Grass must reach a mower's blade from the right side; shoes must not. This guard stands between them.

Coordinates in mm: x from the rear axle, negative forward; y to the right; z from the ground.
- Blade: sweeps 90 mm radius round (-135, 0), at z 20 to 70.
- Chassis floor: flat underside at z = 95, with holes for 3.5 mm thread-forming screws at (-214, 53), (-86, 83) and (-76, 98).
- Chassis side wall, above the floor: through (-198, 65), (-114, 71) with a 27 mm hollow corner, and (-71, 120).
- Rear wheel: begins at x = -62. Caster: sweeps 72 mm round (-290, 110), up to z = 82, with its axle level. The axle rocks 6 degrees either way about y = 0, z = 121, and the caster with it.
- Stay within y = 145 and above z = 30. Openings in the outer faces at most 15 mm wide.
- Load: a shoe pushes inward at the lower edge with 50 N, over a width of 50 mm or more.
- Outdoors, wet grass; 12,000 a year.

A comb answers both demands: its gaps let grass in and its teeth stop a shoe. The teeth point straight down, along the mould's draw, so injection moulding needs no slide for them.

The pitch is 15.8 mm, which leaves gaps of 12 mm at the tips. Ten gaps run along the front and side. Tips end at z = 32, clear of the ground. On the straight runs each tooth is at least 4.5 wide and 4.4 thick at its root, 23 mm up. A 50 mm width meets at least three of them there, and a third of 50 N gives 17 x 23 / 14.5 = 27 MPa, which suits glass-filled polypropylene.

The corner has no gap. A straight shoe edge can land there on one tooth alone, and a gap would leave two teeth that narrow to about 3.5 mm on the inside: 50 x 23 / 13 = 88 MPa, about what the material breaks at. So a single tooth, at least 14 mm wide, goes round the corner and sees 50 x 23 / 45 = 26 MPa.

Above the comb, a 3.2 mm roof slopes in to the chassis floor, where the three screws hold it. It has six slots, 4.5 mm wide. A thin upstand follows the chassis wall at 0.4 mm and covers the joint. The rear end stops 3 mm short of the wheel.

The part in CadQuery (millimetres):

```python
"""Right guard."""

import math
import cadquery as cq

WALL = 3.2
DRAFT = math.tan(math.radians(1))
BIG, SMALL = 4.2, 3.5  # the two thread-forming screws
CLEAR = {BIG: 4.6, SMALL: 3.9}


def both(half):
    """A whole outline from its left half, which runs from nose to tail."""
    return half + [(x, -y, r) for x, y, r in reversed(half) if y]


def oblong(x0, x1, y0, y1, r):
    return [(x0, y0, r), (x1, y0, r), (x1, y1, r), (x0, y1, r)]


TIER = both([(-257, -42, 60), (-252, -115, 9), (-215, -118, 7), (-215, -71, 8), (-117, -77, 20), (-74, -127, 16), (62, -125, 11), (68, 0, 600)])
TUB_IN = 5.4
RIM_Z = 170.5
FLOOR_Z = 95
GUARD_SCREWS = [(-214, -53), (-86, -83), (-76, -98)]


def turns(corners, inset):
    """For each corner (x, y, radius) of a counter-clockwise outline moved in by inset: place, radius, the ways in and out, the angle between them."""
    spots = [cq.Vector(x, y) for x, y, _ in corners]
    ways = [(b - a).normalized() for a, b in zip(spots, spots[1:] + spots[:1])]
    for spot, (_, _, r), a, b in zip(spots, corners, ways[-1:] + ways, ways):
        turn = math.atan2(a.cross(b).z, a.dot(b))
        yield spot + cq.Vector(-a.y - b.y, a.x + b.x) * (inset / (1 + a.dot(b))), max(r - inset * math.copysign(1, turn), 0.6) if r else 0, a, b, turn


def outline(corners, inset=0.0, z=0.0):
    """A closed wire through corners (x, y, radius), counter-clockwise, moved in by inset."""
    bends = []
    for spot, r, a, b, turn in turns(corners, inset):
        spot = spot + cq.Vector(0, 0, z)
        run = r * math.tan(abs(turn) / 2)
        bends.append((spot - a * run, spot + (b - a).normalized() * (r / math.cos(turn / 2) - r), spot + b * run) if r else (spot,))
    edges = []
    for bend, following in zip(bends, bends[1:] + bends[:1]):
        edges += [cq.Edge.makeThreePointArc(*bend)] if len(bend) > 1 else []
        edges.append(cq.Edge.makeLine(bend[-1], following[0]))
    return cq.Wire.assembleEdges(edges)


def prism(corners, *levels, on=cq.Plane.XY()):
    """The outline lofted through levels (height, inset): a drafted body."""
    return cq.Solid.makeLoft([outline(corners, inset, z).moved(cq.Location(on)) for z, inset in levels], True)


def spun(*points):
    """A half section through (radius, height[, corner radius]), revolved about z."""
    section = outline([(*p, 0)[:3] for p in points]).moved(cq.Location(cq.Plane.XZ()))
    return cq.Solid.revolve(section, [], 360, cq.Vector(0, 0, 0), cq.Vector(0, 0, 1))


FORWARD = cq.Plane((0, 0, 0), (0, -1, 0), (-1, 0, 0))  # sketch in -y and z, height toward the nose
GUARD_TIP, GUARD_ROOT, GUARD_EDGE, GUARD_TOP = 32, 55, 72.5, 108
GUARD_FRONT, GUARD_CORNER, GUARD_REAR = (-225, -66, 0), (-176, -125, 14), (-65, -132, 3)
GUARD = [GUARD_FRONT, GUARD_CORNER, GUARD_REAR, (-65, -90, 0), (-83, -74, 4), (-107, -74, 4), (-114, -62, 4), (-205, -59, 3), (-205, -46, 3), (-222, -46, 3)]
GUARD_SLOTS, SLOT_W = 6, 4.5
TOOTH_PITCH, TOOTH_W, TOOTH_T = 15.8, 4.5, 4.4
HALF_GAP = (TOOTH_PITCH - TOOTH_W) / 2
TOOTH_GAP = [(-HALF_GAP - 0.4, GUARD_TIP - 3, 0), (HALF_GAP + 0.4, GUARD_TIP - 3, 0), (HALF_GAP, GUARD_ROOT, 4), (-HALF_GAP, GUARD_ROOT, 4)]


def guard_roof(w=0.0):
    """All that lies more than w under the guard's slope, its swell over the blade and its apron round the chassis."""
    slope = prism([(-200, 0, 0), (150, 0, 0), (150, GUARD_EDGE - 10, 0), (73, FLOOR_Z, 0), (-200, FLOOR_Z, 0)], (50, w), (260, w), on=FORWARD)
    swell = spun((0, 45), (116 - w, 45), (116 - w, 67 - w), (86 - w / 2.5, FLOOR_Z - w, 22 - w), (0, FLOOR_Z - w)).moved(cq.Location((-155, -4, 0)))
    apron = prism([(-145, -44, 0), TIER[5], (0, -126, 0), (0, -44, 0)], (65, w - 5), (FLOOR_Z - w, w + 4))
    return cq.Workplane(obj=slope.fuse(swell, apron).clean())


def guard_prism():
    return prism(GUARD, (GUARD_TIP, 0), (FLOOR_Z + 1, (FLOOR_Z + 1 - GUARD_TIP) * DRAFT))


def comb_gaps():
    """None lies at the corner, where a straight shoe edge can bear on one tooth alone: that tooth is wide."""
    corner, gaps = cq.Vector(*GUARD_CORNER[:2]), []
    for end, first, count in ((GUARD_FRONT, 13.5, 4), (GUARD_REAR, 17.5, 6)):
        way = (cq.Vector(*end[:2]) - corner).normalized()
        gaps += [prism(TOOTH_GAP, (-7, 0), (7, 0), on=cq.Plane(corner + way * (first + k * TOOTH_PITCH), way, way.cross(cq.Vector(0, 0, 1)))) for k in range(count)]
    return gaps + [prism([(60, GUARD_TIP - 1, 0), (126.4, GUARD_TIP - 1, 0), (126, GUARD_ROOT + 10, 4), (60, FLOOR_Z - 8, 0)], (60, 0), (75, 0), on=FORWARD)]


def make_left_guard():
    hug = TUB_IN + (RIM_Z - GUARD_TOP) * DRAFT - 0.4
    skirt = [(-274, -7, 0), GUARD_CORNER, GUARD_REAR, (GUARD_REAR[0], -7, 0)]
    upstand = (
        cq.Workplane(obj=prism(TIER, (FLOOR_Z - 2.8, hug - 2.6), (GUARD_TOP, hug - 2.3)))
        .cut(prism(TIER, (FLOOR_Z - 4, hug + 0.3), (GUARD_TOP + 1, hug)))
        .intersect(prism(oblong(-198, GUARD_REAR[0] - 1.3, -150, 0, 0), (FLOOR_Z - 4, 0), (GUARD_TOP + 1, 0.3)))
    )
    hollow = guard_roof(WALL).intersect(prism(skirt, (GUARD_TIP - 1, TOOTH_T), (FLOOR_Z, TOOTH_T + (FLOOR_Z + 1 - GUARD_TIP) * DRAFT)))
    guard = cq.Workplane(obj=guard_prism()).intersect(guard_roof()).cut(hollow).union(upstand)
    guard = cq.Workplane(obj=guard.val().cut(*comb_gaps()).clean())

    openings = cq.Workplane("XY", origin=(0, 0, GUARD_ROOT + 5)).pushPoints(GUARD_SCREWS).circle(CLEAR[SMALL] / 2)
    for k in range(GUARD_SLOTS):
        inner, outer = cq.Vector(-189 + 13.5 * k, -79), cq.Vector(-173 + 16.6 * k, -116 - 0.6 * k)
        middle, run = (inner + outer) * 0.5, outer - inner
        openings = openings.pushPoints([(middle.x, middle.y)]).slot2D(run.Length + SLOT_W, SLOT_W, math.degrees(math.atan2(run.y, run.x)))
    return guard.cut(openings.extrude(FLOOR_Z - GUARD_ROOT - 4))


result = make_left_guard().mirror("XZ")
```
